Under an aluminium float hull hangs a brass ballast ring, and the two metals must never touch in sea water. This part sits between them.

Measured from the ring's top face, upward:
- The ring is 100 mm outside and 77 mm in the bore; the part must centre itself in that bore.
- The hull's flat face is at 7 mm.
- A flange 72 mm across hangs from the hull, with its underside at -1 mm. The part goes round it.
- Four M5 legs on an 88 mm circle pass through and clamp the stack with about 2 kN each. Insulating sleeves and washers keep them off the brass.
- The ring is a cup that opens downward. Air caught in it at launch must escape at the top, or the float's trim is wrong.

Six a year.

Acetal insulates, hardly swells in water and turns cleanly from rod, so I use it here. The body is 98 mm across and 7 mm high. A pilot of 76.7 mm reaches 3 mm down into the brass ring and centres it, and the 72.3 mm bore clears the hull's flange.

Four windows, each 30 mm wide, let the air out between the legs. They rise 5 mm above the ring and leave a 2 mm roof. The hanging flange closes off the direct way out, so the cuts also go down through the pilot. Air then passes under the flange's edge, over the ring's top and out to the sea.

The legs stand in the solid parts between the windows. With 2 kN a leg, the pads there carry about 6 MPa, which acetal bears. The leg holes are 5.5 mm.

The model, in CadQuery:

```python
"""Ring spacer. Its vents cross pilot and body; their roof lies above the ring, and runs level from the hull's flange to the open sea."""

import cadquery as cq

CLEAR = {2: 2.4, 3: 3.4, 4: 4.5, 5: 5.5}  # ISO 273 clearance holes
RING_D = 100
RING_BORE = 77
SPACER_D, SPACER_H, SPACER_PILOT, SPACER_PLAY = 98, 7, 3, 0.3  # keeps the brass off the aluminium
VENT_W, VENT_H, VENT_ANGLES = 30, 5, (45, 135)  # four windows between the legs, by which the air leaves the ring at launch
LEGS = 4
LEG_CIRCLE = 88
GLAND_FLANGE_D = 72


def half_section(*corners):
    """The half section of a round piece, from (diameter, height) corners."""
    return cq.Workplane("XZ").polyline([(d / 2, z) for d, z in corners]).close()


bore, pilot_d = GLAND_FLANGE_D + SPACER_PLAY, RING_BORE - SPACER_PLAY
spacer = (
    half_section((bore, -SPACER_PILOT), (pilot_d, -SPACER_PILOT), (pilot_d, 0), (SPACER_D, 0), (SPACER_D, SPACER_H), (bore, SPACER_H))
    .revolve(360, (0, 0, 0), (0, 1, 0))
    .faces("<Z").edges(cq.selectors.RadiusNthSelector(-1)).chamfer(0.5)
    .faces(">Z").edges(cq.selectors.RadiusNthSelector(0)).chamfer(0.5)
)

vent = cq.Workplane("XY", origin=(0, 0, -SPACER_PILOT)).rect(RING_D, VENT_W).extrude(VENT_H + SPACER_PILOT)
for angle in VENT_ANGLES:
    spacer = spacer.cut(vent.rotate((0, 0, 0), (0, 0, 1), angle))

result = (
    spacer.faces(">Z").workplane(origin=(0, 0, SPACER_H))
    .polarArray(LEG_CIRCLE / 2, 0, 360, LEGS)
    .hole(CLEAR[5])
)
```
